- The upper link of a rover's leg needs a rod between two bought rod ends. Its length sets the wheel column upright.
- Rod ends: female M10, both right-hand. From ball centre to threaded face 43 mm; thread 20 mm deep; 17 mm across flats.
- Ball centres: 230 mm apart, adjustable by a few millimetres.
- Lock nuts: one at each end, 5 mm thick.
- Load: 2.3 kN, push or pull.
- Motion: swings from 20° down to 45° up.
- Neighbour: a round housing of 66 mm radius, centred 82 mm below one ball.
- A cable bundle, 24 mm thick, is tied to the rod's middle and must not turn it.
- Used in sand and dust, and set with ordinary spanners. Quantity: 4 a year.

Hexagon bar, 17 mm across flats, gives the spanner its grip for nothing and matches the rod ends. I saw it to 176 mm, then turn and thread each end.

Each M10 thread is 42 mm long. With the balls at 230 mm it stands 16 mm inside the rod end, which leaves 4 mm to screw in further, and the lock nut has thread to spare. Both threads are right-handed, as the rod ends are, so length is set by turning one rod end before its pin goes in: half a turn moves it 0.75 mm.

At the thread the load gives 2,300 / 58 = 40 MPa, which 6061-T6 carries easily.

The hexagon is kept for 64 mm in the middle, where its corners also hold the cable tie. Between hexagon and thread the rod steps down to 14 mm.

The part in FreeCAD (millimetres):

```python
"""Tie rod."""

import math

import FreeCAD as App
import Part
from FreeCAD import Vector

EDGE = 0.4
TIE_AF, TIE_HEX, TIE_NECK, TIE_HALF = 17, 32, 46, 88  # half lengths
TIE_ROD = [(0, -TIE_HALF), (5, -TIE_HALF), (5, -TIE_NECK), (7, -TIE_NECK), (7, -TIE_HEX), (10, -TIE_HEX), (10, TIE_HEX), (7, TIE_HEX), (7, TIE_NECK), (5, TIE_NECK), (5, TIE_HALF), (0, TIE_HALF)]


def broken(section, edge=EDGE):
    """A half section, anticlockwise, with a chamfer on each square outside corner."""
    points = [Vector(x, y, 0) for x, y in section]
    if sum(a.cross(b).z for a, b in zip(points, points[1:] + points[:1])) < 0:
        points.reverse()
    out = []
    for a, b, c in zip(points[-1:] + points[:-1], points, points[1:] + points[:1]):
        u, v = (b - a).normalize(), (c - b).normalize()
        sharp = b.x > 0 and u.cross(v).z > 0.99 and min((b - a).Length, (c - b).Length) >= 3 * edge > 0
        out += [b - u * edge, b + v * edge] if sharp else [b]
    return [(p.x, p.y) for p in out]


def turned(section, edge=EDGE):
    # The half section lies on YZ, so the seam meets a flat of the hexagon, not a corner
    points = [Vector(0, r, z) for r, z in broken(section, edge)]
    half = Part.Face(Part.makePolygon(points + points[:1]))
    return half.revolve(Vector(0, 0, 0), Vector(0, 0, 1), 360)


rod = turned(TIE_ROD)

radius = TIE_AF / 2 / math.cos(math.pi / 6)
corners = [Vector(radius * math.cos(i * math.pi / 3), radius * math.sin(i * math.pi / 3), -TIE_HALF) for i in range(6)]
hexagon = Part.Face(Part.makePolygon(corners + corners[:1]))
rod = rod.common(hexagon.extrude(Vector(0, 0, 2 * TIE_HALF)))

result = rod
Part.show(result)
```
